A flat generator has two of these on its shaft, one on each side of a fixed ring of coils. Each carries twelve magnets and must close their magnetic circuit from pole to pole.

From the shaft's axis and the face toward the coils:
- Magnets: 12 mm across and 3 mm thick, bonded, centred on a 26 mm radius. They stand 2.5 mm proud. One lies on the line square to the shaft's flats, so that the two plates match.
- Shaft seat: 9.98 mm, flats 8.6 mm apart, torque up to 0.4 N m.
- A 20 mm hub clamps the coil side, and a 14 mm collar the back.
- Fixed parts: a plate 5.6 mm behind the coil-side face, and nuts outside a 37 mm radius. Behind one of the two rotor plates there is also a screw head, 7.6 mm across and centred on a 26 mm radius, that begins 3.4 mm behind the coil-side face.

The magnets draw the two plates together with over 100 N, yet the generator must come apart for repair. Speed reaches 9,100 rpm in a dry room. We need 800 a year.

The plate is part of the magnetic circuit, so it has to be iron: S235 mild steel. Half of each magnet's flux passes sideways to its neighbour. At about 0.5 T over 113 mm², through 12 × 1.78 mm of steel behind the pocket, that makes roughly 1.3 T, short of saturation. That settles the 2.28 mm thickness.

Pockets 0.5 mm deep and 12.1 mm wide place the magnets and leave room for glue. Near top speed each magnet pulls outward with about 60 N, and the pocket's edge backs up the bond. The 67 mm rim leaves 1.4 mm outside the pockets and clears the fixed nuts.

The blank is laser cut. Pockets, hole and rim are then milled in one set-up, so that the plate runs true and its poles stand true to the flats. The hole is 10.00 mm round to centre, with flats 8.9 mm apart to drive. Three 5.5 mm holes outside the hub take a puller. Zinc plating keeps off rust.

CAD program (OpenSCAD, mm):

```openscad
// Rotor plate. The pockets place the magnets from the flats, so the poles of the two plates face each other. The three holes take a puller.
// z = 0 is the back; the face toward the coils is at z = 2.28.

$fn = 96;

FLAT_PLAY = 0.15;
HOLE_CORNER_R = 1.2;
POLE_R = 26;
POLES = 12;
MAGNET_D = 12;
POCKET = 0.5;
GLUE_PLAY = 0.1;
ROTOR_D = 67;
ROTOR_T = 2.28;
GRIP_HOLES = 3;
GRIP_HOLE_D = 5.5;
GRIP_PCD = 29;
ROTOR_SEAT_D = 10;
ROTOR_SEAT_AF = 8.6;

eps = 0.01;

// The milled hole for a seat with two flats.
module flatted_hole(d, af, depth) {
    linear_extrude(depth)
        offset(r = HOLE_CORNER_R)
            offset(delta = -HOLE_CORNER_R)
                intersection() {
                    circle(d = d);
                    square([af + 2 * FLAT_PLAY, 2 * d], center = true);
                }
}

module polar_array(r, count) {
    for (i = [0 : count - 1])
        rotate(i * 360 / count)
            translate([r, 0, 0])
                children();
}

module plate() {
    difference() {
        cylinder(d = ROTOR_D, h = ROTOR_T, $fn = 240);

        translate([0, 0, -eps]) {
            polar_array(GRIP_PCD / 2, GRIP_HOLES)
                cylinder(d = GRIP_HOLE_D, h = ROTOR_T + 2 * eps);
            flatted_hole(ROTOR_SEAT_D, ROTOR_SEAT_AF, ROTOR_T + 2 * eps);
        }

        translate([0, 0, ROTOR_T - POCKET])
            polar_array(POLE_R, POLES)
                cylinder(d = MAGNET_D + GLUE_PLAY, h = POCKET + eps);
    }
}

plate();
```
